Behind the magnets of a small motor's rotor, something has to carry their flux from pole to pole. Fourteen magnets of alternating polarity, each 8 mm long and 3.6 mm wide, form a circle of 24.16 mm outside diameter and are bonded to this part. The field in the air gap is about 1.1 T.

The part sits in an aluminium shell, bonded against a shoulder, which is the datum. The magnets run from 0.8 mm above the shoulder to 7.2 mm below it. The shell ends 9.0 mm below. Its bore will be made to suit, up to 27 mm.

Balancing putty needs a land at least 1 mm wide inside, below the magnets. The rotor turns at 30,000 rpm, so keep the mass down. Yearly need: 4,000.

Each magnet's flux splits in two, so the ring carries half of it: 1.1 T x 3.6 x 8 / 2 = 15.8 T mm². With a wall of 1.1 mm and a height of 8.8 mm the section is 9.7 mm², and the steel runs at 1.6 T. At 0.9 mm it would reach 2.0 T, where mild steel saturates and the field in the gap drops. More wall would only add mass at the rim.

S235 carries this flux well, and the ring is turned and bored in one chucking so that both faces run true. The bore is 24.2 mm, which leaves 0.02 mm a side for the magnets' adhesive. The outside is 26.4 mm.

The height of 8.8 mm leaves a land of 1.6 mm below the magnets for the putty, and stays 0.2 mm inside the shell. The outer edge at one end is broken by 0.2 mm, to start the ring in its bore.

The part in CadQuery (millimetres):

```python
"""Flux ring. Its end at z = RING_H, with the broken edge, rests on the shell's shoulder; z = 0 is the end towards the shell's mouth."""

import cadquery as cq

STATOR_D = 22
AIR_GAP = 0.18
MAGNET_T = 0.9
RING_T = 1.1
RING_H = 8.8
BOND = 0.02
MAGNET_R = STATOR_D / 2 + AIR_GAP
RING_R = MAGNET_R + MAGNET_T + BOND
profile = [(RING_R, 0), (RING_R + RING_T, 0), (RING_R + RING_T, RING_H - 0.2), (RING_R + RING_T - 0.2, RING_H), (RING_R, RING_H)]

result = cq.Workplane("XZ").polyline(profile).close().revolve(360, (0, 0), (0, 1))
```
